Frame of a ball screw stage, 100 a year, bolted down by M6 in slots 45 mm apart or from behind. With x from the screw, y from the front and z from the underside, two 15 mm rails, 320 long, lie at x ±49, y 5, z 33 (M4 from y 12, pitch 60); at z 12 stand the screw supports (M6 x ±23, y 18, 321, 334; right sides x 30), stop block (y 36.5: M6 x ±22, 4 mm dowels x ±14.5), sensors (M3 x 64, 72, y 56, 272), socket bracket (M4 x 71.5, y 338, 350) and four M4 cable clips. The motor bracket meets y 380 (M4 x ±45, z 21 and x ±40, z 6; 4 mm dowels x ±30, z 6, their holes reamed through bracket and frame together, once the bracket is centred on a mandrel in the rear screw support's place and screwed tight; the two then stay a pair), guards meet x −70 and 85 (M3 z 6.5, from y 25, pitch 95), and thrust reaches 3.1 kN.

Rails at z 33 and supports at z 12 must stay true to each other, so I mill floor and ribs from one piece of 40 mm stretched 6061 plate. A casting would need a pattern for 100 a year and the same milling afterwards. The plate is roughed, released overnight and finished bolted down.

Each rib is 17 mm wide. A shoulder 1.5 mm wide and 3 mm high along its left side sets the rail straight. Three 4 mm pins at x 32 do the same for the supports' right sides.

Behind y 330 the ribs drop to z 27, which still leaves metal round the motor bracket's upper screws at z 21. The M6 threads for bolting from behind are 14 mm deep, so they sit under the ribs; the 12 mm floor is too thin for them. The M6 holes from above are counterbored 6.5 mm, which sinks their heads. Two 6 mm dowel holes in the underside locate the frame.

The model, in CadQuery:

```python
"""Base."""

import cadquery as cq

PITCH = {2: 0.4, 3: 0.5, 4: 0.7, 5: 0.8, 6: 1.0}
CLEAR = {2: 2.2, 3: 3.4, 4: 4.5, 5: 5.5, 6: 6.6}
RUN_ON = 3  # pitches of drilled hole under a blind thread
EDGE, SMALL_EDGE = 0.5, 0.3  # edge breaks and lead-ins
BASE_LEFT, BASE_RIGHT, BASE_L, FLOOR = -70, 85, 380, 12
RAIL_X, RIB_W, RIB_TOP, RIB_L = 49, 17, 33, 330
DATUM_W, DATUM_H = 1.5, 3  # the shoulder along the left of each rib, against which its rail lies
RIB_TAIL_TOP = 27  # behind the rails the ribs run on lower, to steady the motor bracket
RECESS_D, RECESS_DEPTH = 10, 1
MOUNT_HOLES = [(x, 42 + 120 * k) for x in (-RAIL_X, RAIL_X) for k in range(3)]  # M6 from below
MOUNT_THREAD = 14
BOLT_HOLES = [(x, 58 + 120 * k) for x in (-22.5, 22.5) for k in range(3)]  # for M6 from above, on the slots of a 45 x 90 profile
BOLT_CBORE_D, BOLT_CBORE = 13, 6.5
HOST_DOWEL_D, HOST_DOWELS = 6, [(0, 88), (0, 268)]  # H7 holes in the underside, in line with the screw
DOWEL_D = 4
DOWEL_IN = 7
REAM_STOCK, DOWEL_RUN_ON = 0.1, 1  # the drilled hole is so much narrower and deeper than the reamed one
RAIL_W = 15
RAIL_Y = 5
RAIL_HOLES = [7 + 60 * k for k in range(6)]
RAIL_THREAD = 11
RIB_LEFTS = [x - RAIL_W / 2 - DATUM_W for x in (-RAIL_X, RAIL_X)]
SUPPORT_W = 60
SUPPORT_BOLT_X = 23
FLOAT_Y = 8
FLOAT_T = 20
FIXED_Y = 315
FIXED_T = 25
FIXED_BOLTS = (6, 19)
DATUM_PIN_YS = (FLOAT_Y + FLOAT_T / 2, FIXED_Y + 3, FIXED_Y + FIXED_T - 3)  # the supports' right sides lie against these dowels
FIXED_REAR = FIXED_Y + FIXED_T
STROKE = 180  # the working stroke, with both beams clear
TRIP = STROKE / 2 + 2  # the flag cuts a beam; from 200 mm/s the drive then stops within 2
END = TRIP + 3  # the buffers touch; at a stall they give 4, and the blocks are still wholly on their rails
NUT_L = 40
FLANGE_T = 10
BRACKET_T = NUT_L - FLANGE_T
FLANGE_Y = 190
PLATE_Y = 171
END_SCREWS = [(side * x, z) for side in (-1, 1) for x, z in ((45, 21), (40, FLOOR / 2))]  # x, z of the M4 screws into the base's end
END_DOWELS = [(side * 30, FLOOR / 2) for side in (-1, 1)]  # drilled and reamed through the motor bracket, not beforehand
END_THREAD = 12
GUARD_SCREW_YS, GUARD_SCREW_Z, GUARD_THREAD = [25 + 95 * k for k in range(4)], 6.5, 8
BUFFER_L = 20
STOP_SCREW_XS = (-22, 22)
STOP_DOWEL_XS = (-14.5, 14.5)
STOP_REAR = FLANGE_Y - BRACKET_T - END - BUFFER_L
STOP_T = STOP_REAR - FLOAT_Y - FLOAT_T
STOP_Y = STOP_REAR - STOP_T / 2
SENSOR_X = 68
FLAG_L = 32
SENSOR_YS = [PLATE_Y + s * (TRIP + FLAG_L / 2) for s in (-1, 1)]
SENSOR_HOLES = [(-4, -7), (4, -7)]
SENSOR_SCREWS = [(SENSOR_X + u, y + v) for y in SENSOR_YS for u, v in SENSOR_HOLES]
CLIP_REACH = 7.5
BYPASS_X = 81  # where the front lead passes the rear sensor
FRONT_LEAD_CLIPS = [(BYPASS_X - CLIP_REACH, 96, 1), (BYPASS_X, 235, -1), (BYPASS_X, 307, -1)]  # x, y of the loop, and the side of the screw
REAR_LEAD_CLIPS = [(SENSOR_X, 298, 1)]
CLIPS = FRONT_LEAD_CLIPS + REAR_LEAD_CLIPS
CLIP_SCREWS = [(x + side * CLIP_REACH, y) for x, y, side in CLIPS]
PANEL_X = 71.5
PANEL_Y = 370
PANEL_FOOT_HOLES = (20, 32)
PANEL_SCREWS = [(PANEL_X, PANEL_Y - y) for y in PANEL_FOOT_HOLES]  # between the two leads, where a driver reaches them
RAIL_SCREWS = [(x, RAIL_Y + y) for x in (-RAIL_X, RAIL_X) for y in RAIL_HOLES]
SUPPORT_SCREWS = [(x, y) for y in (FLOAT_Y + FLOAT_T / 2, *(FIXED_REAR - z for z in FIXED_BOLTS)) for x in (-SUPPORT_BOLT_X, SUPPORT_BOLT_X)]
DATUM_PINS = [((SUPPORT_W + DOWEL_D) / 2, y) for y in DATUM_PIN_YS]
STOP_DOWELS = [(x, STOP_Y) for x in STOP_DOWEL_XS]
STOP_SCREWS = [(x, STOP_Y) for x in STOP_SCREW_XS]
FLOOR_THREADS = {6: SUPPORT_SCREWS + STOP_SCREWS, 4: CLIP_SCREWS + PANEL_SCREWS, 3: SENSOR_SCREWS}
RECESS_AT = (-SUPPORT_W / 2, FLOAT_Y)


def drilled(body, face, points, d, depth, lead_in=0):
    body = body.cut(face.pushPoints(points).circle(d / 2).extrude(-depth))
    if lead_in:
        cone = cq.Solid.makeCone(d / 2 + lead_in, d / 2, lead_in, dir=cq.Vector(0, 0, -1))
        body = body.cut(face.pushPoints(points).eachpoint(lambda loc: cone.moved(loc), True))
    return body


def tapped(body, face, points, m, depth):
    body = drilled(body, face, points, m - PITCH[m], depth + RUN_ON * PITCH[m])
    return drilled(body, face, points, m, depth)


def counterbored(body, face, points, m, through, d, depth):
    body = drilled(body, face, points, CLEAR[m], through)
    return drilled(body, face, points, d, depth)


def dowel_hole(body, face, points, depth, d=DOWEL_D):
    body = drilled(body, face, points, d - REAM_STOCK, depth + DOWEL_RUN_ON)
    return drilled(body, face, points, d, depth, EDGE)


# the faces that are drilled, each with its normal outward
rib_top = cq.Workplane("XY", origin=(0, 0, RIB_TOP))
floor = cq.Workplane("XY", origin=(0, 0, FLOOR))
underside = cq.Workplane("YX")  # takes y, x
left = cq.Workplane("ZY", origin=(BASE_LEFT, 0, 0))  # takes z, y
right = cq.Workplane("YZ", origin=(BASE_RIGHT, 0, 0))
rear = cq.Workplane("ZX", origin=(0, BASE_L, 0))  # takes z, x

datum = (
    cq.Workplane("XY")
    .box(DATUM_W, BASE_L - RAIL_Y, DATUM_H, centered=False)
    .edges("|Y and >Z")
    .chamfer(SMALL_EDGE)
    .translate((0, RAIL_Y, RIB_TOP))
)
rib = (
    cq.Workplane("XY")
    .box(RIB_W, BASE_L, RIB_TOP, centered=False)
    .edges("|Y and >Z and >X")
    .chamfer(SMALL_EDGE)
    .union(datum)
)
behind_rails = (
    cq.Workplane("XY")
    .box(BASE_RIGHT - BASE_LEFT, BASE_L - RIB_L, RIB_TOP, centered=False)
    .translate((BASE_LEFT, RIB_L, RIB_TAIL_TOP))
)

base = (
    cq.Workplane("XY")
    .box(BASE_RIGHT - BASE_LEFT, BASE_L, FLOOR, centered=False)
    .translate((BASE_LEFT, 0, 0))
)
for x in RIB_LEFTS:
    base = base.union(rib.translate((x, 0, 0)))
base = base.cut(behind_rails)

base = tapped(base, rib_top, RAIL_SCREWS, 4, RAIL_THREAD)
for m, holes in FLOOR_THREADS.items():
    base = drilled(base, floor, holes, m, FLOOR)
base = dowel_hole(base, floor, STOP_DOWELS + DATUM_PINS, DOWEL_IN)
base = counterbored(base, floor, BOLT_HOLES, 6, FLOOR, BOLT_CBORE_D, BOLT_CBORE)
base = drilled(base, floor, [RECESS_AT], RECESS_D, RECESS_DEPTH)
base = tapped(base, underside, [(y, x) for x, y in MOUNT_HOLES], 6, MOUNT_THREAD)
base = dowel_hole(base, underside, [(y, x) for x, y in HOST_DOWELS], DOWEL_IN, HOST_DOWEL_D)
base = tapped(base, left, [(GUARD_SCREW_Z, y) for y in GUARD_SCREW_YS], 3, GUARD_THREAD)
base = tapped(base, right, [(y, GUARD_SCREW_Z) for y in GUARD_SCREW_YS], 3, GUARD_THREAD)
base = tapped(base, rear, [(z, x) for x, z in END_SCREWS], 4, END_THREAD)
base = dowel_hole(base, rear, [(z, x) for x, z in END_DOWELS], DOWEL_IN)

result = base
```
